- Links the wrist of a wafer-handling arm to a thin ceramic fork, and passes vacuum from one to the other.
- Datum: the wrist's axis, underside; x toward the wafer.
- Wrist: a turning face 34 across with six M3 threads on a circle of 25.5, the first at 30°. Vacuum comes up its hollow shaft, 6.2 across.
- Fork: lies on top from x 26 on, 40 wide, over a 0.1 mm gasket tape. Four M3 screws at x 34 and 56, y ±12; vacuum port at x 45.
- Room: cassettes begin at x 120 when the fork is inside.
- Load: fork and wafer, well under 1 N m; swings at 120° a second.
- 60 a year.

The load is small; the air path shapes this part. Hoses would drag on a turning wrist, so the vacuum runs inside the metal. A 3 mm hole rises from the wrist, a 2 mm passage runs along the middle of the bar, and a 1.6 mm hole comes up under the fork's port. The passage is 65 long, over thirty diameters, so it is gun-drilled from the outer end and closed with an M3 set screw.

At the wrist an O-ring of 8 x 1.5 lies in a groove 1.1 deep, which squeezes it by about a quarter.

The bar is 6061, 85 x 40 x 10, milled and anodised. Ten thick leaves 4 mm above and below the passage. The wrist's screw heads are sunk 4 mm and miss the passage by over 2. It ends at x 65, far short of the cassettes.

CAD program (OpenSCAD, mm):

```openscad
// Hand.

$fn = 96;

CLEAR = 3.4;        // M3
COUNTERBORE = 6;    // M3
ACTUATOR_CIRCLE = 25.5;
HAND_T = 10;
HAND_SEAL = [8, 1.5];      // an O-ring round the wrist's bore
SEAL_GROOVE = [2.2, 1.1];  // its groove's width and depth
FORK_SCREWS = [for (x = [34, 56], y = [-12, 12]) [x, y]];
FORK_PORT = 45;
HAND_END = 65;
eps = 0.01;

function bolt_circle(d, count, start = 0) =
    [for (i = [0 : count - 1]) let (a = start + 360 * i / count) d / 2 * [cos(a), sin(a)]];

module outline() {
    hull()
        for (side = [-1, 1]) {
            translate([-2, side * 2]) circle(r = 18);
            translate([HAND_END - 2, side * 18]) circle(r = 2);
        }
}

module drill(d, low, high, points = [[0, 0]]) {
    for (p = points)
        translate([p[0], p[1], low]) cylinder(d = d, h = high - low);
}

// Holes for cap screws whose heads sink in at the top.
module counterbore(points, depth) {
    drill(CLEAR, -eps, HAND_T + eps, points);
    drill(COUNTERBORE, HAND_T - depth, HAND_T + eps, points);
}

module seal_groove() {
    translate([0, 0, -eps])
        linear_extrude(SEAL_GROOVE[1] + eps)
            difference() {
                circle(d = HAND_SEAL[0] + 2 * SEAL_GROOVE[0]);
                circle(d = HAND_SEAL[0]);
            }
}

difference() {
    linear_extrude(HAND_T) outline();
    counterbore(bolt_circle(ACTUATOR_CIRCLE, 6, 30), 4);
    drill(3, -eps, HAND_T + eps, FORK_SCREWS);
    drill(3, -eps, 7);  // vacuum, from the wrist's hollow shaft to the fork
    seal_groove();
    translate([0, 0, HAND_T / 2])
        rotate([0, 90, 0]) {
            drill(2, 0, HAND_END + eps);
            drill(3, HAND_END - 6, HAND_END + eps);
        }
    drill(1.6, HAND_T / 2, HAND_T + eps, [[FORK_PORT, 0]]);
}
```
